Design the upper plate of a removable drum weapon for a 454 g robot. Its job is to tie the two prongs together and to brace the weapon against the chassis.

Its rear edge, y 0, butts on the chassis wall, which has a slot 20.4 wide and 4 high on the centreline; forward is negative. Ahead of y -7 the drum needs |x| < 40 free. Under the plate stand glued walls, 3 thick, with outer faces from (±89.3, 0) to (±70.5, -46.5) and 9.5 mm tabs centred 13.5 and 32.5 from the rear corner. Nose plates, with tabs 11.5 wide at x ±55.5, y -46.5 to -43.5, slide out forwards.

When the chassis lid closes, two keys come down into the plate at x ±47.5, y -21 to -7, each 3 thick.

A blow under the nose pushes the plate rearward with about 100 N. Mass limit 6 g, 120 a year.

The 100 N runs along the sheet, where MDF is strong, so 3 mm is ample and most of each prong can be a window. The windows leave rims of 6 mm at the front and outside, 3 mm at the notches, and 4.5 mm at the rear. They bring the plate from about 8.7 g to 5.4 g.

Beside the window, the key's slot and a wall notch, about 13 mm of width still carries the thrust on each side. If one prong takes all of it, that is 100 / (13 × 3) = 2.6 MPa.

A tongue 20 mm wide and 3 mm long enters the chassis wall, with its end corners chamfered to find the slot. The keys' slots are 3.4 x 14.4 mm and closed all round, so with the lid on the plate can't move forward.

The bar across the drum's gap is only 4.5 x 3 mm and is the plate's weak spot. The plate is cut by laser.

CAD program (build123d, mm):

```python
"""Module top."""

from math import cos, radians, sin, tan
from build123d import *

T = 3  # MDF
PLAY = 0.2  # of a glued tab in its notch, and of the nose plates' sliding tabs
SLIDE = 0.4  # of a tab that is lifted out by hand
CORNER = 4  # radius in windows
BAR_TONGUE = 20
NOSE_Y = -46.5
NOSE_X = (40, 70.5)
PRONG_ANGLE = 22
BAR_W = 4.5  # the bar that joins the prongs
PRONG_RIM = 6
PRONG_WINDOW_X = 53
PRONG_TABS, PRONG_TAB = [13.5, 32.5], 9.5  # along the angled wall, from its rear end
NOSE_TAB_X, NOSE_TAB = 55.5, 11.5
KEY_X = 47.5
KEY_BIT, KEY_BIT_Y = 14, -14
LEAD_IN = 0.6
SIDES = (-1, 1)  # right, left


def both(x, y):
    return [(side * x, y) for side in SIDES]


def mirrored(half):
    return [*half, *[(-x, y) for x, y in reversed(half)]]


def window_pair(corners):
    with BuildSketch(mode=Mode.PRIVATE) as windows:
        Polygon(*corners, align=None)
        fillet(windows.vertices(), CORNER)
        mirror(about=Plane.YZ)
    return windows.sketch


def prong_x(y, inset=0):
    """The outer face of the angled wall at y, or a line so far inside it."""
    return NOSE_X[1] + (y - NOSE_Y) * tan(radians(PRONG_ANGLE)) - inset / cos(radians(PRONG_ANGLE))


def along_prong(side, distance):
    return Vector(side * (prong_x(0) - distance * sin(radians(PRONG_ANGLE))), -distance * cos(radians(PRONG_ANGLE)))


def module_plate():
    """The plate's U, with its notches and the keys' slots."""
    with BuildSketch(mode=Mode.PRIVATE) as plate:
        Polygon(*mirrored([(NOSE_X[0], -BAR_W), (NOSE_X[0], NOSE_Y), (NOSE_X[1], NOSE_Y), (prong_x(0), 0)]), align=None)
        with Locations(both(NOSE_TAB_X, NOSE_Y)):
            Rectangle(NOSE_TAB + PLAY, 2 * T, mode=Mode.SUBTRACT)
        for side in SIDES:
            with Locations([along_prong(side, at) for at in PRONG_TABS]):
                Rectangle(2 * T, PRONG_TAB + PLAY, rotation=-side * PRONG_ANGLE, mode=Mode.SUBTRACT)
        with Locations(both(KEY_X, KEY_BIT_Y)):
            Rectangle(T + SLIDE, KEY_BIT + SLIDE, mode=Mode.SUBTRACT)
    return plate.sketch


front, rear = NOSE_Y + PRONG_RIM, -BAR_W
with BuildPart() as plate:
    with BuildSketch() as outline:
        add(module_plate())
        Rectangle(BAR_TONGUE, 2 * T)
        chamfer(outline.vertices().group_by(Axis.Y)[-1], LEAD_IN)
        add(window_pair([(PRONG_WINDOW_X, front), (prong_x(front, PRONG_RIM), front), (prong_x(rear, PRONG_RIM), rear), (PRONG_WINDOW_X, rear)]), mode=Mode.SUBTRACT)
    extrude(amount=T)

result = plate.part
```
